The lower part of a three-phase choke's magnetic core carries three coils and closes the flux between them. Each coil drives a peak of 0.42 mWb at 60 Hz, and the three fluxes sum to zero. The coils sit on bobbins 45.8 high and 37 wide, with bores of 17.0 x 23.4. With x = 0 at the middle bobbin, the outer two are centred at x = ±37.3, and their bores must also pass a 0.6 thick strap on the outer side. A separate yoke closes the top across 1.05 gaps. The underside rests on a base 24 wide and 90 long, flat over its middle 82.8. Output is 20,000 a year, and losses must stay at a few watts.

Alternating flux calls for thin sheets, so the stack is blanked from 0.35 mm grain-oriented steel and interlocked in the die, with no rivets or welds. It is dipped in varnish with the coils.

- **Legs:** 16 x 23, which fills the bore but for the strap and 0.4 of play. Peak density is 0.42 mWb / 368 mm² = 1.14 T, well short of saturation.
- **Pitch:** 37, so the outer legs end at x = ±45 and the strap lies on their outer faces.
- **Leg height:** 45. With the gap this gives 46.05 between the yokes, 0.25 more than the bobbin.
- **Yoke:** 19.5 high, for 0.94 T. Being wider than the legs helps where the flux has to cross the grain.

Two 5 mm holes pass through the yoke near its ends.

The model, in OpenSCAD:

```openscad
// E stack.

$fn = 96;

core_l = 90;
stack = 23;
yoke = 19.5;
leg_h = 45;
core_hole = 5;
core_hole_x = 40;
leg_w = 16;
leg_pitch = (core_l - leg_w) / 2;

module lamination() {
    difference() {
        union() {
            translate([-core_l / 2, 0])
                square([core_l, yoke]);
            for (x = [-leg_pitch, 0, leg_pitch])
                translate([x - leg_w / 2, 0])
                    square([leg_w, yoke + leg_h]);
        }
        for (x = [-core_hole_x, core_hole_x])
            translate([x, yoke / 2])
                circle(d = core_hole);
    }
}

rotate([90, 0, 0])
    linear_extrude(height = stack, center = true)
        lamination();
```
